This plate carries the four rollers of a router's carriage; 100 a year. Datum: midway between two level guides; x across, z up.

- Axles, 10 mm, at x = ±68, z = ±89. The lower two need 2 mm of upward adjustment, from 1 mm below that place to 1 mm above it. Each bends the plate with 72 N m, in a jam 130 N m.
- In front, bars take M6 screws at z = -105, x = 0 and ±42, with 6 mm dowels at ±20, and at z = +65, x = ±28 and ±48.
- Behind, a guard lies flat round the lower rollers, held by an M8 screw at x = 0, z = -89. Higher up, the beam comes within 3 mm.
- A bridge stands on the top edge at z = +87, with M5 screws at x = ±23 and ±40 and 6 mm dowels at ±31.5.
- Cables, 30 mm wide together, cross at x = 0, z = +65.
- Room: z from -120 to +108. End buffers meet the side edges 88.5 mm out.

The plate must be flat and must hold axles square, so it is milled from 15 mm tooling plate in 6061-T6. If only 30 mm of width resists an axle's 72 N m, the stress is 72,000 / (30 × 15² / 6) = 64 MPa, and 116 MPa in a jam.

It is 170 mm wide, so the buffers meet its edges with 3.5 mm in hand. The bridge's seat lies below the upper axles, so two ears rise to z = +103 around them. A notch 34 mm wide, down to z = +55, lets the cables through.

The upper axle holes are round. The lower ones are slots, 2 mm longer, and M6 set screws in the bottom edge push the axles up.

The link screws go in from behind. Their heads are sunk 6.5 mm, as guard and beam leave no room for them. Dowel holes are reamed together with the neighbours.

The part in CadQuery (millimetres):

```python
"""Roller plate. The lower rollers are set by screws in its bottom edge.

Here y is the height above the floor: the brief's datum lies at y = 1361. z runs forward from the plate's back.
"""

import cadquery as cq

X_ROLLER_OFF = 26  # from its axis to the shaft's
X_ROLLER_BORE = 10  # the bearing's bore
AXLE_HOLE, AXLE_SET = 0.2, 2  # play in the plate, and the travel in a slot
PLATE_T = 15  # the plate's thickness
DOWEL_D = 6
DOWEL_DEPTH = 13
X_SHAFT_Z = (1298, 1424)
X_ROLLER_X, X_PLATE_HALF, X_PLATE_Z, X_PLATE_EAR = 68, 85, (1246, 1448), (52, 1464)
LINK_Z = (1256, 1426)
LOWER_LINK_X = (-42, 0, 42)
UPPER_LINK_X = (28, 48)
LINK_DOWEL_X = 20
LINK_BORE = (11, 6.5)
WINDOW_W = 34
BRIDGE_SCREW_X = (23, 40)
Z_WINDOW = (1416, 1530)
SIDES = (1, -1)
PITCH = {3: 0.5, 4: 0.7, 5: 0.8, 6: 1, 8: 1.25, 10: 1.5, 12: 1.75}
CLEAR = {3: 3.4, 4: 4.5, 5: 5.5, 6: 6.6, 8: 9}


def core(m):
    return round(m - PITCH[m] + 0.01, 1)


def drill(workplane, points, d, depth):
    return workplane.pushPoints(points).circle(d / 2).extrude(depth)


def tap(workplane, points, m, depth):
    """Blind threads, drilled three pitches deeper."""
    thread = drill(workplane, points, m, depth)
    return thread.union(drill(workplane, points, core(m), depth + 3 * PITCH[m]))


X_AXLES = [(s * X_ROLLER_X, z) for z in (X_SHAFT_Z[0] - X_ROLLER_OFF, X_SHAFT_Z[1] + X_ROLLER_OFF) for s in SIDES]
LINK_SCREWS = [(x, LINK_Z[0]) for x in LOWER_LINK_X] + [(s * x, LINK_Z[1]) for s in SIDES for x in UPPER_LINK_X]
LINK_DOWELS, ROLLER_GUARD_SCREW = [(s * LINK_DOWEL_X, LINK_Z[0]) for s in SIDES], (0, X_AXLES[0][1])
BRIDGE_SCREWS = [(s * x, 0) for s in SIDES for x in BRIDGE_SCREW_X]
BRIDGE_DOWELS = [(s * sum(BRIDGE_SCREW_X) / 2, 0) for s in SIDES]

(low, top), (ear, ear_top) = X_PLATE_Z, X_PLATE_EAR

# The right half of the outline; the third number rounds that corner.
half = [
    (X_PLATE_HALF, low, 6),
    (X_PLATE_HALF, ear_top, 6),
    (ear, ear_top, 6),
    (ear, top, 4.5),
    (WINDOW_W / 2, top, 1),
    (WINDOW_W / 2, Z_WINDOW[0], 6),
]
corners = half + [(-x, y, r) for x, y, r in half[::-1]]
plate = cq.Workplane("XY").polyline([(x, y) for x, y, _ in corners]).close().extrude(PLATE_T)
for x, y, r in corners:
    plate = plate.edges(cq.selectors.NearestToPointSelector((x, y, PLATE_T / 2))).fillet(r)

back = cq.Workplane("XY")
bottom_edge = cq.Workplane("XZ", origin=(0, low, PLATE_T / 2))
top_edge = cq.Workplane("XZ", origin=(0, top, PLATE_T / 2))

# The first two axle holes are slots, in which set screws push the rollers onto their shaft.
axle_d = X_ROLLER_BORE + AXLE_HOLE
axle_slots = back.pushPoints(X_AXLES[:2]).slot2D(axle_d + AXLE_SET, axle_d, 90).extrude(PLATE_T)

result = (
    plate.cut(axle_slots)
    .cut(drill(back, X_AXLES[2:], axle_d, PLATE_T))
    .cut(drill(back, LINK_SCREWS, CLEAR[6], PLATE_T))
    .cut(drill(back, LINK_DOWELS, DOWEL_D, PLATE_T))
    .cut(drill(back, [ROLLER_GUARD_SCREW], 8, PLATE_T))
    .cut(drill(back, LINK_SCREWS, *LINK_BORE))
    .cut(drill(bottom_edge, [(x, 0) for x, _ in X_AXLES[:2]], 6, low - X_AXLES[0][1]))
    .cut(tap(top_edge, BRIDGE_SCREWS, 5, 13.5))
    .cut(drill(top_edge, BRIDGE_DOWELS, DOWEL_D, DOWEL_DEPTH))
)
```
